We need the bearing housing between a slide's body and its belt case, 5,000 a year. Datum: the joint with the body, x positive away from it; z from the body's underside.

- Body end: M5 threads at y ±36.5, z 12 and 26; 4 mm pins standing out 4 mm at y ±36.5, z 19.
- Screw axis y 0, z 36.5. Two 28 mm bearings fill x 6 to 22; an M30 × 1 ring, 7 long, holds them.
- A bumper with a 24.6 mm spigot, 6 long, pressed into a 24 mm bore, has its 29 mm shoulder at x −23.
- Belt case: joint at x 31, M4 screws at y ±24, z 12 and 56.
- Dust band clamp, 55 × 7.5: seat z 53.8, centre x 6.5, M3 at y ±22.
- The table's plastic nose, 70 wide, above z 54.9 (53.3 beyond y ±33), stops at x −1 (corners −2.3) and can overrun 2.3 mm.
- A motor cover starts at y 46. Stay below z 68.

An overrun pushes 3.4 kN on the bumper, away from the body.

Bearing seat, bumper boss and four joint patterns in one shell call for a die casting, here A380. Only the joints, seats, holes, thread, clamp pocket and the outside of the bumper's nose are machined.

The pins locate it: one reamed hole and one slot, so small errors in pin spacing don't jam. The M5 holes are 5.8 mm, so the screws only clamp. They are reached through the open belt side; as the blow acts above them, the upper two take about 2 kN each.

The bearings sit in a 28 mm bore against a shoulder 2 mm wide all round, with the ring's thread behind them in the same 37.5 mm boss. On the other side a 31 mm nose carries the bumper 23 mm into the body.

The upper face slopes back over 15 mm, and a pocket 61 wide and 11.5 deep is cut into it. The pocket seats the band clamp; together they let the table's nose overrun without striking. The front wall is 4 mm and the sides 2.5 mm, which keeps the housing at 90.5 mm, clear of the motor cover.

The part in CadQuery (millimetres):

```python
"""Drive housing."""

import math
import cadquery as cq

PITCH = {3: 0.5, 4: 0.7, 5: 0.8, 8: 1.25, 30: 1}
STOCK = 0.4  # on faces that are machined
LEAD_IN = 0.4  # chamfer at the mouth of each seat
ROOMY_M5 = 5.8  # ISO 273 coarse, so that the screws don't locate the housing
DRAFT = 1
CORE_DRAFT = 2
BORE_DRAFT = 1.5


def four(u, v, centre=(0, 0)):
    """The corners of a u x v pattern."""
    return [(centre[0] + a * u / 2, centre[1] + b * v / 2) for a, b in ((-1, -1), (1, -1), (1, 1), (-1, 1))]


def mirrored(half):
    return half + [(-u, v, r) for u, v, r in reversed(half)]


def rectangle(u0, u1, v0, v1, r):
    return [(u0, v0, r), (u1, v0, r), (u1, v1, r), (u0, v1, r)]


def slope(degrees):
    return math.tan(math.radians(degrees))


BODY_L = 328
HOUSING_L = 31
TRAVEL = 156
AXIS_Z = 36.5  # ball screw
BODY_W = 90
TOP_Z = 53.8
HOUSING_SCREWS = four(73, 14, (0, 19))
PIN_SLOT = 5
PIN_SLIP = 4.02
HOUSING_PINS = [(y, (HOUSING_SCREWS[0][1] + HOUSING_SCREWS[3][1]) / 2) for y, _ in HOUSING_SCREWS[:2]]
TABLE_L = 106
CLAMP_PITCH = 44
CLAMP_OFF = 6.5
WALL, CORE_R = 3, 0.8
BOSS_D = 31  # the bumper stands on this boss
HOUSING_W, HOUSING_Z, HOUSING_R, SLOPE_Z, SLOPE_L = 90.5, (0.8, 64.2), 3, 53.3, 15
POCKET_W, POCKET_L, POCKET_R = 61, 11.5, 5
FRONT_WALL, SIDE_WALL, SHOULDER_X, PAD_Z, BEARING_BOSS_D = 4, 2.5, 6, 49.5, 37.5
HOUSING_FLOOR_Z = 5.5  # the pulley case closes on this wall
CASE_SCREWS, CASE_THREAD = four(48, 44, (0, 34)), 10
FIXED, FAR = (12, 28, 8), (12, 24, 6)  # 7001 matched pair back to back; 6901 at the screw's other end, whose 24 mm is also the bumper's bore here
RETAINER_D = 30
RETAINER_L = 7
RETAINER_THREAD = 6.5
RETAINER_X = SHOULDER_X + 2 * FIXED[2]
RETAINER_END = RETAINER_X + RETAINER_L
BUMPER_L = 10
NOSE_L = (BODY_L - TRAVEL - TABLE_L) / 2 - BUMPER_L  # the housing's boss
CLAMP_HOLES = [(0, -CLAMP_PITCH / 2), (0, CLAMP_PITCH / 2)]


def outline(x, corners):
    """A closed wire in y and z at x, with square corners (y, z, radius)."""
    flat = cq.Workplane("YZ", origin=(x, 0, 0))
    points = [cq.Vector(u, v, 0) for u, v, _ in corners]
    for i, (_, _, r) in enumerate(corners):
        point = points[i]
        back = (points[i - 1] - point).normalized()
        ahead = (points[(i + 1) % len(points)] - point).normalized()
        start, end = point + back * r, point + ahead * r
        middle = point + (back + ahead) * (r * (1 - math.sqrt(0.5)))
        flat = flat.lineTo(start.x, start.y) if i else flat.moveTo(start.x, start.y)
        flat = flat.threePointArc((middle.x, middle.y), (end.x, end.y))
    return flat.close().val()


def disc(d, start, end, draft=0):
    """A round bar on the screw's axis, drawn along x from start to end and narrowing by the draft."""
    tip = d / 2 - abs(end - start) * slope(draft)
    return (
        cq.Workplane("XY", origin=(0, 0, AXIS_Z))
        .polyline([(start, 0), (start, d / 2), (end, tip), (end, 0)])
        .close()
        .revolve(360, (0, 0, 0), (1, 0, 0))
    )


def lead_in(d, x, way):
    """The chamfer at the mouth of a seat on the screw's axis, in a face at x that looks along +x or -x."""
    return disc(d + 2 * LEAD_IN, x, x - 2 * way * LEAD_IN, 45)


def housing_slope(sunk=0):
    """All that lies above the housing's sloping face, or above a plane so far behind it."""
    rise = (HOUSING_Z[1] - 0.3 - SLOPE_Z) / SLOPE_L
    z = SLOPE_Z - sunk * math.hypot(1, rise)
    return (
        cq.Workplane("XZ")
        .polyline([(-2, z - 2 * rise), (HOUSING_L, z + HOUSING_L * rise), (-2, z + HOUSING_L * rise)])
        .close()
        .extrude(HOUSING_W, both=True)
    )


def housing_pocket():
    """The pocket for the band clamp."""
    return (
        cq.Workplane("XY", origin=(-2, 0, TOP_Z))
        .box(POCKET_L + 2, POCKET_W, 15, centered=(False, True, False))
        .edges("|Z and >X")
        .fillet(POCKET_R)
    )


def room_section(x):
    """The core's section at x, with draft from the open end."""
    inset = (HOUSING_L + STOCK - x) * slope(CORE_DRAFT)
    side, low, high = HOUSING_W / 2 - SIDE_WALL - inset, HOUSING_FLOOR_Z + inset, HOUSING_Z[1] - WALL - inset
    rib, foot, tip = 3.5 + inset, 2 - inset, 3.4 + inset
    (y, lower), (_, upper) = CASE_SCREWS[1:3]
    return outline(x, mirrored([  # the bosses of the case's screws are ribs on floor and roof
        (y - rib, low, foot), (y - rib, lower + rib, tip), (y + rib, lower + rib, tip), (y + rib, low, foot), (side, low, foot),
        (side, high, foot), (y + rib, high, foot), (y + rib, upper - rib, tip), (y - rib, upper - rib, tip), (y - rib, high, foot)]))


def pad_section(x):
    """The section at x of the walls round the pocket."""
    inset = x * slope(CORE_DRAFT)
    half = POCKET_W / 2 + WALL - inset
    return outline(x, rectangle(-half, half, PAD_Z + inset, HOUSING_Z[1] - WALL + 5 - inset, 3 - inset))


def housing_room():
    """What the core forms in the housing."""
    room = cq.Workplane(obj=cq.Solid.makeLoft([room_section(HOUSING_L + STOCK), room_section(FRONT_WALL)], True))
    pad = cq.Workplane(obj=cq.Solid.makeLoft([pad_section(0), pad_section(POCKET_L + WALL)], True))
    return (
        room.faces("<X").edges().fillet(CORE_R)
        .cut(housing_slope(WALL))
        .cut(pad)
        .cut(disc(BEARING_BOSS_D, FRONT_WALL, RETAINER_END, BORE_DRAFT))
    )


def housing_casting():
    start, end = HOUSING_L + STOCK, -STOCK
    lean = (start - end) * slope(DRAFT)
    half, (low, high) = HOUSING_W / 2, HOUSING_Z
    plan = (
        cq.Workplane("XY")
        .polyline([(start, -half), (start, half), (end, half - lean), (end, -half + lean)])
        .close()
        .extrude(HOUSING_W)
    )
    side = (
        cq.Workplane("XZ")
        .polyline([(start, low), (start, high), (end, high - lean), (end, low + lean)])
        .close()
        .extrude(HOUSING_W, both=True)
    )
    return (
        plan.intersect(side)
        .cut(housing_slope())
        .edges("not >X")
        .fillet(HOUSING_R)
        .cut(housing_room())
    )


top, core = RETAINER_END, RETAINER_THREAD + 1.5 * PITCH[RETAINER_D]

# the joint with the body is milled at x = 0, all round the bumper's boss
machined = (
    cq.Workplane("XY")
    .box(HOUSING_L, 2 * BODY_W, 2 * BODY_W, centered=(False, True, True))
    .union(disc(BOSS_D, 0, -NOSE_L))
)
housing = (
    housing_casting()
    .intersect(machined)
    .union(disc(BOSS_D, -STOCK, -NOSE_L))
    .cut(housing_pocket())
)

# the retainer's thread, H7 for the 7001 pair, and the bumper's seat
housing = (
    housing
    .cut(disc(RETAINER_D, top, top - RETAINER_THREAD))
    .cut(disc(RETAINER_D - PITCH[RETAINER_D], top, top - core))
    .cut(disc(FIXED[1], top, SHOULDER_X))
    .cut(disc(FAR[1], top, -NOSE_L))
    .cut(lead_in(FIXED[1], top - core, 1))
    .cut(lead_in(FAR[1], -NOSE_L, -1))
)

# a reamed hole and a slot for the pins
housing = (
    housing
    .cut(cq.Workplane("YZ").pushPoints(HOUSING_PINS[:1]).circle(PIN_SLIP / 2).extrude(FRONT_WALL))
    .cut(cq.Workplane("YZ").pushPoints(HOUSING_PINS[1:]).slot2D(PIN_SLOT, PIN_SLIP).extrude(FRONT_WALL))
)

case_holes = cq.Workplane("YZ", origin=(HOUSING_L, 0, 0)).pushPoints(CASE_SCREWS).circle(4 / 2).extrude(-CASE_THREAD)
screw_holes = cq.Workplane("YZ").pushPoints(HOUSING_SCREWS).circle(ROOMY_M5 / 2).extrude(FRONT_WALL)
clamp_holes = (
    cq.Workplane("XY", origin=(CLAMP_OFF, 0, TOP_Z))
    .pushPoints(CLAMP_HOLES)
    .circle(3 / 2)
    .extrude(-(TOP_Z - PAD_Z + 1))
)
housing = housing.cut(case_holes).cut(screw_holes).cut(clamp_holes)

result = housing
```
